Two neighbouring AA cells in a toy's battery bay lie side by side, pointing opposite ways. At the bay's end this part joins the button of one to the minus end of the other. Datum: bay floor, midway between the cells, at the end wall; x across the cells, y up from the floor.

- Cell axes: x = ±7.4, y = 7.25. Each cell is pressed endwise with about 4 N.
- A coil spring, 3.5 mm inside, stands on the part at the minus cell, is soldered to it and must stay centred.
- The end wall has an upright slot, 27.5 mm wide and 0.5 mm deep. Lips over its edges stand 1 mm further into the bay, so that a reversed cell's flat end rests on them and makes no contact.
- The floor, 1.5 mm thick, has an opening of 3.3 by 1.2 mm at x = 0.
- The door closes 15.1 mm above the floor.
- The part must not lift out with a cell. Current: up to 0.54 A.
- 200,000 a year.

A flat plate that slides into the slot needs no screws. It is brass C260, 0.4 mm thick, which conducts well, is easily stamped and takes solder; nickel plating keeps the contact faces clean.

The plate is 27.4 by 15 mm, filling the slot and ending just under the door. Two embossed dimples, 0.5 mm high, lie on the cell axes. Each is 3.4 mm wide at its foot, so either one centres the 3.5 mm spring while the other meets the button. Since both are alike, the same part serves both ends of the bay. The dimples stay below the lips, so the flat end of a reversed cell can't reach them.

A lug, 3 mm wide, passes through the floor and is folded by 60° behind it. That keeps the plate down when a cell is pulled out. Blanking and embossing are done in one press tool; the fold is made once the plate is in place.

The part in build123d (millimetres):

```python
"""Bridge contact."""

from math import acos, copysign, radians, sin, tan
from build123d import *

WALL = 1.5
DRAFT = 0.6
PLAY = 0.1  # between a cell and the bay's floor
CELL_D = 14.3
CELL_PITCH = 14.8
BAY_FLOOR = -11.5
CONTACT_T = 0.4
CONTACT_H = 15
CONTACT_W = 12.6
LUG, LUG_HOLE, LUG_FOLD = (3, 5.6), (1.2, -4.1), 60  # each contact's lug passes the bay's floor and is folded over behind it
DIMPLE_D, DIMPLE_H = 2.4, 0.5  # lower than the lips of the slots, so that only a cell's button reaches it
CELL_Z = BAY_FLOOR - CELL_D / 2 - PLAY


def box(x0, x1, y0, y1, r=0):
    return [(x0, y0, r), (x1, y0, r), (x1, y1, r), (x0, y1, r)]


def outline(points, z=0, grow=0, smooth=False):
    """A closed wire through corners (x, y, radius) at height z, moved outward by grow."""
    spots = [Vector(p[0], p[1], z) for p in points]
    trios = lambda v: zip(v[-1:] + v[:-1], v, v[1:] + v[:1])
    turn = copysign(1, sum(b.cross(c).Z for _, b, c in trios(spots)))
    moved = []
    for a, b, c in trios(spots):
        m, n = ((q - p).normalized().cross(Vector(0, 0, turn)) for p, q in ((a, b), (b, c)))
        moved.append(b + (m + n) * (grow / (1 + m.dot(n))))
    if smooth:
        return Wire([Edge.make_spline(moved, periodic=True)])
    corners = []
    for (a, b, c), p in zip(trios(moved), points):
        u, v = (a - b).normalized(), (c - b).normalized()
        r = max(p[2] + grow * turn * copysign(1, v.cross(u).Z), 0.2) if len(p) > 2 and p[2] else 0
        half = acos(u.dot(v)) / 2
        corners.append((b + u * (r / tan(half)), b + (u + v).normalized() * (r / sin(half) - r), b + v * (r / tan(half))) if r else (b,))
    edges = []
    for this, after in zip(corners, corners[1:] + corners[:1]):
        if len(this) > 1:
            edges.append(Edge.make_three_point_arc(*this))
        edges.append(Edge.make_line(this[-1], after[0]))
    return Wire(edges)


def pad(points, z0, z1, draft=DRAFT, grow=0, smooth=False):
    """A prism that has the given outline at z0 and widens by draft toward z1."""
    if not draft:
        return Solid.extrude(Face(outline(points, z0, grow, smooth)), (0, 0, z1 - z0))
    return Solid.make_loft([outline(points, z0, grow, smooth), outline(points, z1, grow + abs(z1 - z0) * tan(radians(draft)), smooth)], ruled=True)


def peg(at, d, z0, z1, draft=DRAFT):
    """A round of diameter d at z0 that widens by draft toward z1."""
    base = Plane((at[0], at[1], z0), x_dir=(0.6, 0.8, 0), z_dir=(0, 0, z1 - z0))
    if not draft:
        return Solid.make_cylinder(d / 2, abs(z1 - z0), base)
    return Solid.make_cone(d / 2, d / 2 + abs(z1 - z0) * tan(radians(draft)), abs(z1 - z0), base)


def lug_at(bridge):
    """Where a contact's lug lies across it: in the middle of a bridge, at the edge of a contact for a single cell."""
    return 0 if bridge else (LUG[0] - CONTACT_W) / 2


def contact_outline(bridge):
    """The flat blank: X across the cells, Y up from the bay's floor, which its lug passes."""
    half, (w, long), x = (CONTACT_W + CELL_PITCH * bridge) / 2, LUG, lug_at(bridge)
    corners = [(x - w / 2, -long, 0.8), (x + w / 2, -long, 0.8), (x + w / 2, 0, 0.3), (half, 0, 0.8), (half, CONTACT_H, 0.8), (-half, CONTACT_H, 0.8)]
    return corners + ([(-half, 0, 0.8), (x - w / 2, 0, 0.3)] if bridge else [])


def dimples(bridge):
    """One for each cell: it meets the button, or locates the spring."""
    return [(x, BAY_FLOOR - CELL_Z) for x in ((-CELL_PITCH / 2, CELL_PITCH / 2) if bridge else (0,))]


def contact_blank(bridge):
    with BuildPart() as plate:
        add(pad(contact_outline(bridge), 0, CONTACT_T, 0))
        for z, mode in ((CONTACT_T, Mode.ADD), (0, Mode.SUBTRACT)):
            add([peg(p, DIMPLE_D, z + DIMPLE_H, z, 45) for p in dimples(bridge)], mode=mode)
        if not bridge:
            with Locations((lug_at(bridge), LUG_HOLE[1])):
                Hole(LUG_HOLE[0] / 2)
    return plate.part


def lug_fold():
    """The line about which a lug is folded, the length that the fold takes, and where that puts the lug's end."""
    y, z, used = -WALL - 0.05, 2 * CONTACT_T, radians(LUG_FOLD) * 1.5 * CONTACT_T
    return Axis((0, y, z), (-1, 0, 0)), used, Pos(0, y, z) * Rot(-LUG_FOLD, 0, 0) * Pos(0, used - y, -z)


bridge = True

flat, (line, used, place), x = contact_blank(bridge), lug_fold(), lug_at(bridge)
y = line.position.Y
with BuildPart() as plate:
    add(flat & pad(box(-20, 20, y, 20), -1, 2, 0))
    add(Solid.revolve(Plane.XZ.offset(-y) * Face(outline(box(x - LUG[0] / 2, x + LUG[0] / 2, 0, CONTACT_T))), LUG_FOLD, line))
    add(place * (flat & pad(box(-20, 20, -20, y - used), -1, 2, 0)))

result = plate.part
```
